- One of two main beams of a 228 kg rail robot's welded frame. Positions run along the beam from the robot's middle, rear positive.
- Below, at +600: a housed bearing with two M10 through bolts on 95 mm centres and a foot 38 mm wide.
- Above: the drive motor's plate, two M8 through bolts at +445 and +510; a battery tray, three M5 screws from above at +62, +192 and +322.
- Cross tubes, 40 mm wide, are welded to its sides; the outermost lie at ±690.
- Load: 1,120 N near the middle. The beam rests on the bearing and on the front axle at -600, which hangs from an arm welded on at -480.
- Through bolts must be tightened fully without crushing the beam.
- The noses leave 1,456 mm of length.
- Humid greenhouse; coated after welding. 100 a year.

The span is 1,200 mm, so the beam bends with 1,120 × 1,200/4 = 336 N m. A 40 × 40 × 2 square tube in S235 keeps that to about 110 MPa, even if the load stands at the 7 mm tray hole nearest the middle. It also takes the 38 mm bearing foot within its width and matches the cross tubes for welding.

I saw it to 1,420 mm, so that it ends flush with the outermost cross tubes. The holes are drilled in a jig.

Clamping a 2 mm wall would dent it. The through holes are therefore 16.2 and 14.2 mm, wide enough for welded sleeves that carry the bolt force from face to face. The three tray holes pierce only the top wall and take flush rivet nuts, because nobody can reach a loose nut inside.

The model, in build123d:

```python
"""Long member."""

from build123d import *

SIDES = (-1, 1)
HANGING = (Align.CENTER, Align.CENTER, Align.MAX)
AXLE_Y = 600
PILLOW_BOLTS = 95
TUBE = 40
TUBE_WALL = 2
TUBE_R = 4
MEMBER_L = 1420
BOLT_SLEEVE = {8: 14, 10: 16}
RIVET_HOLE = 7
BED_BOLT_YS = (445, 510)
BATTERY_Y = 192
TRAY_SCREW_Y = 130


def drill(plane, spots, d, depth):
    """Holes from a plane, against its normal, in the piece being built."""
    with Locations(plane), Locations(*spots):
        Cylinder(d / 2, depth, align=HANGING, mode=Mode.SUBTRACT)


def box_tube(plane, length, wall=TUBE_WALL):
    with BuildPart() as tube:
        with BuildSketch(plane):
            RectangleRounded(TUBE, TUBE, TUBE_R)
            RectangleRounded(TUBE - 2 * wall, TUBE - 2 * wall, TUBE_R - wall, mode=Mode.SUBTRACT)
        extrude(amount=length / 2, both=True)
    return tube.part


TUBE_TOP = Plane.XY.offset(TUBE / 2)

with BuildPart() as member:
    add(box_tube(Plane.XZ, MEMBER_L))
    drill(TUBE_TOP, [(0, AXLE_Y + s * PILLOW_BOLTS / 2) for s in SIDES], BOLT_SLEEVE[10] + 0.2, TUBE)
    drill(TUBE_TOP, [(0, y) for y in BED_BOLT_YS], BOLT_SLEEVE[8] + 0.2, TUBE)
    drill(TUBE_TOP, [(0, BATTERY_Y + k * TRAY_SCREW_Y) for k in (-1, 0, 1)], RIVET_HOLE, TUBE_WALL)

result = member.part
```
